- Right-hand part of a robot table's surface, beside an opening through which work is lifted.
- Datum: its front left corner; x right, y back. The table ends at x = 560 and y = 1,615.
- Its left edge borders the opening from y = 150 to 1,110. In front of and behind that it meets the left-hand plate, level with it. That plate is 12 thick.
- Below are frame members 76 wide along the front, back and right edges. The legs have upright M8 threads at x = 503 and 541, y = 19, 57, 1,558 and 1,596.
- A joining plate crosses the seam from below, with M4 screws at x = 30, y = 1,160 and every 110 to 1,490.
- Two controllers, 12.5 kg together, stand on feet between x = 228 and 500, y = 665 and 895.
- An M5 earth screw enters the back edge at x = 190. Nothing may stand above the surface.

Level with its neighbour and flat on the frame, the plate must be 12 mm thick. I cut it by laser from 6061-T6 as a 560 x 1,615 mm rectangle; the holes are then drilled, countersunk and tapped.

Eight M8 countersunk screws hold it to the legs, so the surface stays smooth. Four blind M4 threads, 7.5 mm deep, take the joining plate from below without breaking through.

The edge along the opening has no member under it. As a plain strip between front and back members, 1,463 mm apart, the plate would sag 123 x 1,463³ / (48 x 69,000 x 80,640) = 1.4 mm under the controllers, and about 1.9 mm more under its own weight. The right-hand member carries much of both, so I add no rib and accept a little sag at the opening.

The surface is brushed and left bare. The M5 thread in the back edge therefore gives the earth screw direct contact.

The model, in CadQuery:

```python
"""Right table top.

The origin is the middle of the whole table's front edge, at the plate's underside, with z up: the plate's front left corner is at x = 330.
The riser holes, placed by the robot's sizes, all fall in the left-hand plate.
"""

import cadquery as cq


def pair(half, middle=0):
    return [middle - half, middle + half]


def row(first, pitch, count):
    return [first + k * pitch for k in range(count)]


PITCH = {4: 0.7, 5: 0.8, 8: 1.25}  # ISO metric coarse
CORE = {4: 3.3, 5: 4.2, 8: 6.8}
CLEAR = {4: 4.5, 5: 5.5, 8: 9}  # ISO 273 medium
SUNK_HEAD = 2.24  # ISO 10642: head over thread diameter
TABLE_WIDTH, TABLE_DEPTH, TABLE_TOP = 1780, 1615, 12
SEAM = 330  # the plate's left edge
PROFILE_SIDE, PROFILE_PITCH = 76, 38  # slot 8 framing profile, sold in stock lengths
SPLICE_HOLES = (30, row(1160, 110, 4))  # under the seam of the table's top
LEG_X = (TABLE_WIDTH - PROFILE_SIDE) / 2
LEG_Y = pair((TABLE_DEPTH - PROFILE_SIDE) / 2, TABLE_DEPTH / 2)
SLOTS = pair(PROFILE_PITCH / 2)


def tap_blind(body, start, places, d, depth):
    for across, deep in ((d, depth), (CORE[d], depth + 3 * PITCH[d])):
        body = body.copyWorkplane(start).pushPoints(places).circle(across / 2).cutBlind(deep)
    return body


top_spots = [(LEG_X + s, y + t) for s in SLOTS for y in LEG_Y for t in SLOTS]
splice_spots = [(SEAM + SPLICE_HOLES[0], y) for y in SPLICE_HOLES[1]]

top = (
    cq.Workplane("XY")
    .box(TABLE_WIDTH / 2 - SEAM, TABLE_DEPTH, TABLE_TOP, centered=False)
    .translate((SEAM, 0, 0))
    .edges("|Z and >X")
    .fillet(3)
    .copyWorkplane(cq.Workplane("XY", origin=(0, 0, TABLE_TOP)))
    .pushPoints(top_spots)
    .cskHole(CLEAR[8], SUNK_HEAD * 8, 90)
)
top = tap_blind(top, cq.Workplane("XY"), splice_spots, 4, 7.5)

# in the bare edge of the table's top
top_earth = cq.Workplane("XZ", origin=(520, TABLE_DEPTH, TABLE_TOP / 2))
top = tap_blind(top, top_earth, [(0, 0)], 5, 10)

result = top
```
